- Turns in a small outrunner motor and carries its bell and a propeller at 30,000 rpm.
- Heights are above the motor's foot. Two bearings, bore 4 mm, sit at 2.5 to 6.5 and 10 to 14 mm; their inner rings are 5.6 mm outside.
- The bell's hub has a 5.5 mm bore and lies from 15 to 18 mm.
- The propeller, bore 5 mm, lies from 18 to 25 mm and is centred by the shaft. An M5 nut above it ends at 32.1 mm.
- Under the lower bearing come a shim, 0.3 mm as drawn and picked from 0.2 to 0.6 mm for each motor, and a 1 mm O-ring squeezed by 0.2 mm, held by a washer and an M2.5 screw.
- Loads: 16 N upward and 0.19 N m.
- No assembly force may pass through the balls.
- Outdoors. 80,000 a year.

Everything that spins hangs on this piece, so its diameters must run true to one another. It is turned from 420 stainless, hardened, then ground on the journal and the bell's seat. The steel resists damp and hardens enough for a bearing journal.

The journal is 3.99 mm, so it slides through both inner rings without pressing on the balls. It ends at 1.4 mm height, where the washer meets it. That gives the O-ring its 0.2 mm squeeze only at nominal sizes: each bearing may be 0.12 mm narrow, and two such would leave none, so the shim is picked to restore it. An M2.5 thread, 6 mm deep, takes the screw that holds the rotor against its 16 N.

A 5.4 mm shoulder bears on the upper inner ring only, clear of the shield. Above it a 7 mm collar stops the bell, whose seat is 5.52 mm for a press fit. The nut clamps propeller and bell down on this collar.

The 5 mm stud runs to 33 mm, 0.9 mm past the nut. An 8 mm deep, 2.5 mm hole in its tip saves about 0.3 g.

CAD program (FreeCAD, mm):

```python
"""Motor shaft."""

import FreeCAD as App
import Part
from FreeCAD import Vector

MOTOR_H = 33
SEAT_Z = 18
TUBE_TOP = 14
BEARING_BORE = 4
BEARING_W = 4
INNER_RING_D = 5.6
BEARING_ZS = (2.5, TUBE_TOP - BEARING_W)
JOURNAL_D = BEARING_BORE - 0.01  # slides through both inner rings with 0.002 to 0.015 of play
HUB_Z, HUB_BORE, HUB_PRESS, SHAFT_COLLAR_D = 15, 5.5, 0.02, 7  # the bell's press fit on the shaft takes retaining compound
SHIM_T = 0.3
CORD = 1
CORD_SQUEEZE = 0.2
SHAFT_END_Z = BEARING_ZS[0] - SHIM_T - CORD + CORD_SQUEEZE
STUD_D = 5
HOLLOW_D = 2.5
HOLLOW_L = 8
END_THREAD = 6
LEAD_IN = 0.3


def turned(profile):
    """A half section (radius, z), ready to be revolved about z."""
    points = [Vector(r, 0, z) for r, z in profile]
    return Part.Face(Part.makePolygon(points + points[:1]))


def shaft_ends(stock=0):
    """From the lower end and from the tip to the collar's rim, with that grinding stock on the journal and the bell's seat."""
    journal, seat, stud, shoulder, collar = JOURNAL_D / 2 + stock, (HUB_BORE + HUB_PRESS) / 2 + stock, STUD_D / 2, INNER_RING_D / 2 - 0.1, SHAFT_COLLAR_D / 2
    lower = [(JOURNAL_D / 2 - 0.15, SHAFT_END_Z), (journal, SHAFT_END_Z + LEAD_IN + 2 * stock), (journal, TUBE_TOP), (shoulder, TUBE_TOP), (shoulder, TUBE_TOP + 0.3), (collar, TUBE_TOP + 0.3)]
    upper = [(stud - 0.5, MOTOR_H), (stud, MOTOR_H - 0.5), (stud, SEAT_Z - 0.1), (seat, SEAT_Z - 0.6 - 2 * stock), (seat, HUB_Z), (collar, HUB_Z)]
    return lower, upper


lower, upper = shaft_ends()
shaft = turned([(0, SHAFT_END_Z), *lower, *reversed(upper), (0, MOTOR_H)]).revolve(Vector(0, 0, 0), Vector(0, 0, 1), 360)
shaft = shaft.cut(Part.makeCylinder(HOLLOW_D / 2, HOLLOW_L, Vector(0, 0, MOTOR_H - HOLLOW_L)))
shaft = shaft.cut(Part.makeCylinder(2.5 / 2, END_THREAD, Vector(0, 0, SHAFT_END_Z)))  # M2.5
shaft = shaft.cut(Part.makeCylinder(2.05 / 2, END_THREAD + 1.5, Vector(0, 0, SHAFT_END_Z)))

result = shaft.removeSplitter()
Part.show(result)
```
